At each step a prosthetic foot lands on a separate spring under its midfoot. The clinic exchanges this spring to suit the wearer.

Take the datum midway between its two fixing points, on its top face, with x toward the toes.

- The main blade's flat underside lies on the top face back to x = −43, then curves up and away.
- Nut barrels of 8.3 mm diameter pass through at y = ±17. Their 15 mm flanges bear on the underside.
- The heel meets the ground near x = −137, about 30 mm below the datum.
- Load there is 1472 N, and twice that in a stumble. It should give at least 10 mm at 1472 N.
- Left and right sides must yield separately.
- The shell allows 80 mm of width and reaches back to x = −156.
- It works in salt water and sand.
- 600 are needed a year.

The greatest moment is where the spring leaves the main blade: 1472 N × 94 mm = 138 N m. I use S-glass-epoxy prepreg, laid up for 40 GPa and good for 1000 MPa in bending; a plain thermoset such as bakelite would break.

At that place the spring is 6 mm thick and 58 mm wide net, which gives 138,000 / (58 × 6²/6), or about 400 MPa, and 800 MPa in a stumble. At the nuts 5.2 mm is enough. Carbon-epoxy would bear this too, but is too stiff. Taken as a 6 mm beam of 90 GPa, held at the nuts and resting on the main blade 43 mm behind them, the spring would give 1472 × 94² × 137 / (3 × 90,000 × 58 × 6³/12), or about 6 mm at most, where 10 mm is needed.

At 40 GPa the same sum gives 14 mm, but the spring stiffens as it rolls up against the main blade, which curves away on a radius of 200 mm. With the contact 53 mm behind the nuts, the spring's slope there is 1472 × 84 × 53 / (3 × 40,000 × 58 × 6³/12), or 0.05, which matches the blade's slope 10 mm behind the end of its flat. The give is then 1472 × 84² × 137 / (3 × 40,000 × 58 × 6³/12), or about 11 mm; this is to be tested. Glass tires sooner than carbon and water weakens it, so the cut edges are sealed with epoxy, and the spring's life in salt water is to be tested too. It weighs about 100 g, some 20 g more than in carbon.

A 1.5 mm slit frees the two sides. It stops in a 4 mm round hole at x = −22, where the moment has fallen to about half and the round end spreads the stress.

The profile is constant across the width, so a matched two-part tool can cure it; holes, outline and slit are then cut. Ahead of the nuts the sole rises 10°, so the foot rolls over a round and not over the front edge.

The model, in build123d:

```python
"""Heel spring, of S-glass-epoxy prepreg laid up for 40 GPa in bending."""

from math import radians, tan
from build123d import *

REACH = 250  # longer than any piece
BALL_W = 73
SLIT_W = 1.5
BOLT_Y = 17
HEEL_T, HEEL_FRONT, HEEL_TIP = 5.2, 13, -152
HEEL_TOP, HEEL_TOP_R = [(-158, -24), (-141, -27.5), (-83, 0)], [39, 108]
HEEL_UNDER, HEEL_UNDER_R = [(-158, -28), (-138, -31.8), (-83, -7.2), (-18, -HEEL_T), (8.5, -HEEL_T)], [43, 120, 300, 20]
HEEL_RISE = 10  # ahead of the nuts the sole rises, so that it rolls over a round and not over its front edge
HEEL_PLAN, HEEL_PLAN_R = [(HEEL_TIP, 22), (-46, 29), (-25, 34), (HEEL_FRONT, 35.8)], [21, 100, 0, 1]
HEEL_SLIT_END, SLIT_STOP_D = -22, 4
BARREL_HOLE = 8.5
BOLTS = [(0, -BOLT_Y), (0, BOLT_Y)]


def mirrored(half):
    return [(x, -y) for x, y in reversed(half)]


def heel_side(front):
    nose = (front, (front - HEEL_UNDER[-1][0]) * tan(radians(HEEL_RISE)) - HEEL_T)
    with BuildSketch(Plane.XZ) as side:
        with BuildLine():
            FilletPolyline(*HEEL_TOP, (front, 0), radius=HEEL_TOP_R)
            FilletPolyline(*HEEL_UNDER, nose, radius=HEEL_UNDER_R)
            Line(HEEL_TOP[0], HEEL_UNDER[0])
            Line((front, 0), nose)
        make_face()
    return side.sketch


def heel_outline():
    with BuildSketch() as outline:
        with BuildLine():
            FilletPolyline(*HEEL_PLAN, *mirrored(HEEL_PLAN), radius=HEEL_PLAN_R + HEEL_PLAN_R[::-1], close=True)
        make_face()
    return outline.sketch


with BuildPart() as heel:
    extrude(heel_side(2 * HEEL_FRONT), amount=BALL_W, both=True)
    extrude(heel_outline(), amount=REACH, both=True, mode=Mode.INTERSECT)
    with Locations((HEEL_SLIT_END, 0)):
        Box(REACH, SLIT_W, REACH, align=(Align.MAX, Align.CENTER, Align.CENTER), mode=Mode.SUBTRACT)
        Hole(SLIT_STOP_D / 2)
    with Locations(*BOLTS):
        Hole(BARREL_HOLE / 2)

result = heel.part
```
